A bench instrument's sheet chassis needs a front closure that carries the plastic front panel, about 0.2 kg, and lets two wire bundles through.

Requirements, with x from the middle, y from the product's front and z from the bench, in mm:
- Side walls have inner faces at x ±72. M3 screws come through them at y 48, z 45 and 195, and are driven from outside; the inside can't be reached then. Side covers go on over them last.
- The panel's bosses end at y 38, at x ±55, z 40 and 185, and take 2.9 mm tapping screws from behind.
- Rubber grommets for 16 mm holes in 1.5 mm sheet sit at (−29, 194) and (34, 194).
- The base has its floor up to z 9.5 and side flanges up to z 26, also against the walls.
- A plate lies overhead at z 224.
- Moving optics behind reach x −70, and there come forward to y 44 at z 138 to 148. Near x 55 two tongues on them come forward to y 41.6, between z 98 and 152. At the heights of the wall screws they stay behind y 53.
- Dry indoor air; 1,000 a year; no press tools.

A flat web with two side flanges does this job. It is laser cut from 1.5 mm galvanised steel, which suits the grommets, and bent twice on a brake.

The web stands at y 38, where the panel's bosses end, and runs from z 12 to 208, between the base's floor and the plate overhead. Its back, at y 39.5, clears the optics' tongues by 2.1 mm. Four 3.4 mm holes pass the panel's screws.

The flanges turn back 17 mm against the side walls, far enough to put the wall screws at y 48 well inside them. They start at z 28, so they clear the base's own flanges, which end at 26. At x −70.5 the left one's inner face stays just 0.5 mm from the moving optics.

Nobody can hold a nut inside once the plate is in place. The flanges therefore have 4.2 mm holes for pressed-in M3 clinch nuts. These stand 1.5 mm further in, to x ±69, but end near y 51, in front of the optics at those heights. Once the side covers are off, four screws free the plate with its panel; the wires through the grommets must be disconnected before it is taken away.

CAD program (FreeCAD, mm):

```python
"""Front plate. Its +x lies toward the product's left, its y is the height above the bench, and its z runs back from the product's y 38."""

import math
import FreeCAD as App
import Part
from FreeCAD import Vector

PANEL_BOSSES = [(x, z) for x in (-55, 55) for z in (40, 185)]
SHEET = 1.5
CHASSIS_X = 72
FRONT_Y = 38
BASE_Z = 8
FLANGE = 18
FRONT_SCREWS, FRONT_SCREW_Y = [45, 195], 48
WIRE_GROMMETS = [(-29, 194), (34, 194)]


def flange(side, half, height, start, end, t):
    """A flange that rises at side * half, from start to end along -y."""
    def point(x, z):
        return Vector(side * x, -start, z)

    bend = half - 2 * t
    diagonal = math.sqrt(0.5)
    outer = Part.Arc(
        point(bend, 0),
        point(bend + 2 * t * diagonal, 2 * t - 2 * t * diagonal),
        point(half, 2 * t),
    ).toShape()
    inner = Part.Arc(
        point(half - t, 2 * t),
        point(bend + t * diagonal, 2 * t - t * diagonal),
        point(bend, t),
    ).toShape()
    profile = Part.Wire([
        outer,
        Part.makeLine(point(half, 2 * t), point(half, height)),
        Part.makeLine(point(half, height), point(half - t, height)),
        Part.makeLine(point(half - t, height), point(half - t, 2 * t)),
        inner,
        Part.makeLine(point(bend, t), point(bend, 0)),
    ])
    return Part.Face(profile).extrude(Vector(0, start - end, 0))


CLINCH_HOLE = 4.2

web = CHASSIS_X - 2 * SHEET
plate = Part.makeBox(2 * web, 208 - (BASE_Z + 4), SHEET, Vector(-web, BASE_Z + 4, 0))
corners = [e for e in plate.Edges if e.BoundBox.ZLength > SHEET / 2]
plate = plate.makeFillet(2, corners)
flanges = [flange(side, CHASSIS_X, FLANGE - 1, -204, -28, SHEET) for side in (-1, 1)]
plate = plate.multiFuse(flanges).removeSplitter()

holes = [Part.makeCylinder(3.4 / 2, SHEET + 2, Vector(x, z, -1)) for x, z in PANEL_BOSSES]
holes += [Part.makeCylinder(16 / 2, SHEET + 2, Vector(-x, z, -1)) for x, z in WIRE_GROMMETS]
holes += [
    Part.makeCylinder(
        CLINCH_HOLE / 2,
        2 * CHASSIS_X + 2,
        Vector(-CHASSIS_X - 1, z, FRONT_SCREW_Y - FRONT_Y),
        Vector(1, 0, 0),
    )
    for z in FRONT_SCREWS
]
plate = plate.cut(holes)

result = plate
Part.show(result)
```
